- Clear front over the scale of a small panel meter; 30,000 a year.
- Datum: the cover's seat. It has an opening of 22.6 x 55.7 mm through a 1 mm rim, with a ledge about 1.6 mm wide on three sides. An opaque mask borders the fourth, long side. Its edge there is 1.2 mm thick, with its underside 2.5 mm above the seat.
- The dial, 52 mm wide, reaches 20.75 mm in from the mask's edge. Its face is 0.3 mm above the seat.
- The needle sweeps between 1.4 and 1.6 mm above the seat. It comes in from under the mask and reaches 17 mm past its edge.
- The front face ends level with a guard on the mask, 5.7 mm above the seat.
- It must keep dust out and is wiped often. -20 to 60 °C.

The piece has to be clear, closed to dust, and open on one side for the needle. I mould it in acrylic, with polished faces and 1 degree of draft, as a shallow box with 1.6 mm front and side walls. That leaves a hollow 53.4 mm wide, 0.7 mm clear of the dial on each side.

A shoulder lies on the ledge and takes the cement. Inside it a tongue 0.8 mm deep drops into the opening with 0.15 mm of play all round, so the window centres itself.

On the mask's side a full wall would block the needle. There the wall stops 2.5 mm above the seat, 0.9 mm over the needle's top, and still gives the mask an edge to meet. Draft on both leaves a gap of about 0.1 mm between them, and up to 0.3 mm with the tongue's play, so this joint must be filled with cement too, or dust gets in. The front edges are rounded by 0.3 mm.

Bare acrylic takes a charge when it is wiped dry, and can then pull the needle, 2.5 mm behind the front wall, off its reading. So its outside gets a clear antistatic hard coat, of 10^9 ohm per square or less, sprayed on and cured before the window goes into the cover. The charge then spreads and leaks off instead of sitting over the needle. A hard coat also stands the wiping, which would soon take off an antistatic liquid. It is a few microns thick and changes no fit.

For spraying, the window sits in a nest shaped like the cover, which keeps the shoulder, the tongue and the face that meets the mask bare for the cement. The inside is never wiped and stays uncoated; ionised air takes off what charge it has from moulding and handling, just before the cover closes over the dial.

The part in CadQuery (millimetres):

```python
"""Window, lying on its face: z = 0 is the front, the cover's seat is at z = 5.7, and the mask is toward -x."""

import cadquery as cq

DRAFT = 1
FACE_W, FACE_L, FACE_X, CORNER = 46.5, 59, 1.5, 0.5
RIM_Z = 5.7
INSET, MASK_Z, WINDOW_X = 1.2, 2, 0.5
MASK_WALL, WINDOW_WALL, LEDGE, TONGUE_H = 1.2, 1.6, 1.65, 0.8


def front(inset, start=None, end=None):
    """The meter's front outline, set in all round, or its part from x = start or up to x = end."""
    start = FACE_X - FACE_W / 2 + inset if start is None else start
    end = FACE_X + FACE_W / 2 - inset if end is None else end
    return (
        cq.Sketch()
        .push([((start + end) / 2, 0)])
        .rect(end - start, FACE_L - 2 * inset)
        .reset()
        .vertices()
        .fillet(CORNER)
    )


def pocket(outline, top, floor):
    """The hollow of a moulding, with draft and a rounded floor."""
    return (
        cq.Workplane("XY", origin=(0, 0, top))
        .placeSketch(outline)
        .extrude(floor - top, taper=DRAFT)
        .faces("<Z")
        .edges()
        .fillet(0.35)
    )


# The outside gets an antistatic hard coat, but not where it is cemented
window = (
    cq.Workplane("XY", origin=(0, 0, RIM_Z))
    .placeSketch(front(INSET, start=WINDOW_X))
    .extrude(-RIM_Z, taper=DRAFT)
    .faces("<Z")
    .edges()
    .fillet(0.3)
)

# Tongue that locates it in the bezel
tongue = (
    cq.Workplane("XY", origin=(0, 0, RIM_Z))
    .placeSketch(front(LEDGE + 0.15, start=WINDOW_X + 0.15))
    .extrude(TONGUE_H)
)
window = window.union(tongue).cut(
    pocket(front(INSET + WINDOW_WALL, start=WINDOW_X + WINDOW_WALL), RIM_Z + TONGUE_H, WINDOW_WALL)
)

# The wall toward the mask stays low, so that the pointer passes
passage = (
    cq.Workplane("XY", origin=(0, 0, RIM_Z + TONGUE_H))
    .placeSketch(front(INSET + WINDOW_WALL))
    .extrude(MASK_Z + MASK_WALL - RIM_Z - TONGUE_H, taper=DRAFT)
)

result = window.cut(passage)
```
